The flight battery of a multirotor needs something to lie on, 20 a year. The pack is 77 x 193 x 65 mm, weighs 1.9 kg and lies on foam. It is centred 60 mm behind the aircraft's axis, and must be strapped down and slide a little for balance. The straps are 20 mm wide.

Take that axis as origin, with y forward. The tray rests on two blocks with M3 threads at x = 30 and -30, y = 4.5 and -4.5. At the back it hangs from two 6.35 mm posts with M3 threads, at x = 47 and -47, y = -88. Two upright frames cross it at y = 16 to 19 and -16 to -19, with openings 92 mm wide.

A hard landing is 4.2 g. The pack has a soft skin and bare metal near it is unwelcome.

G10 laminate suits a tray under a soft lithium pack: it insulates, and it routes cleanly from flat sheet. The pack overhangs the posts by 68 mm at the back. At 4.2 g that part weighs 28 N and bends the tray with about 0.95 N m. At 3 mm thick, with the holes taken off, the section there sees 7 MPa.

The tray is 200 mm long, 7 mm more than the pack. It is 88 mm wide where it passes the frames, which leaves 2 mm a side. Behind them it swells to 106 mm, to reach the posts and to leave about 4 mm outside the strap slots.

The slots are 24.6 x 3.6 mm, close beside the pack so that the straps pull down, not inward. There are two pairs, at y = -52 and -112, on both sides of the pack's middle. Two windows, 56 x 10 mm, lie along the centre line. Six 3.2 mm holes take the screws.

The part in CadQuery (millimetres):

```python
"""Battery tray."""

import cadquery as cq


def pair(x, y):
    return [(x, y), (-x, y)]


M3_CLOSE = 3.2
FRAME_T = 3
BLOCK = 10
BLOCK_HOLES = (4.5, -4.5)
TRAY_Z = 327
TRAY_W = 89
TRAY_BACK = -160
TRAY_FRONT = 40
TRAY_BLOCKS = pair(30, TRAY_Z - BLOCK / 2)
TRAY_POSTS = pair(47, -88)
BATTERY = (77, 193, 65)
STRAP_W = 20
STRAP_Y = (-52, -112)


def rounded_outline(points, radius):
    return cq.Sketch().polygon(points + points[:1]).vertices().fillet(radius).reset()


def both_sides(points):
    return points + [(-x, y) for x, y in reversed(points)]


TRAY_SCREWS = [(x, y) for x, _ in TRAY_BLOCKS for y in BLOCK_HOLES]
TRAY_SLOTS, TRAY_WINDOWS = [p for y in STRAP_Y for p in pair(BATTERY[0] / 2 + 1.8, y)], [(0, -82), (0, -10)]
TRAY_HOLES = [(M3_CLOSE, TRAY_SCREWS + TRAY_POSTS)]

half, (post_x, post_y) = TRAY_W / 2 - 0.5, TRAY_POSTS[0]
outline = [
    (half, TRAY_BACK),
    (half + 2, post_y - 36),
    (post_x + 6, post_y - 6),
    (post_x + 6, post_y + 6),
    (half + 2, post_y + 50),
    (half, post_y + 60),
    (half, TRAY_FRONT),
]
tray = (
    cq.Workplane("XY")
    .placeSketch(rounded_outline(both_sides(outline), 6))
    .extrude(FRAME_T)
    .pushPoints(TRAY_SLOTS)
    .slot2D(STRAP_W + 1 + 3.6, 3.6, 90)
    .cutBlind(FRAME_T)
    .pushPoints(TRAY_WINDOWS)
    .slot2D(56, 10, 90)
    .cutBlind(FRAME_T)
)
for d, places in TRAY_HOLES:
    tray = tray.pushPoints(places).circle(d / 2).cutBlind(FRAME_T)

result = tray
```
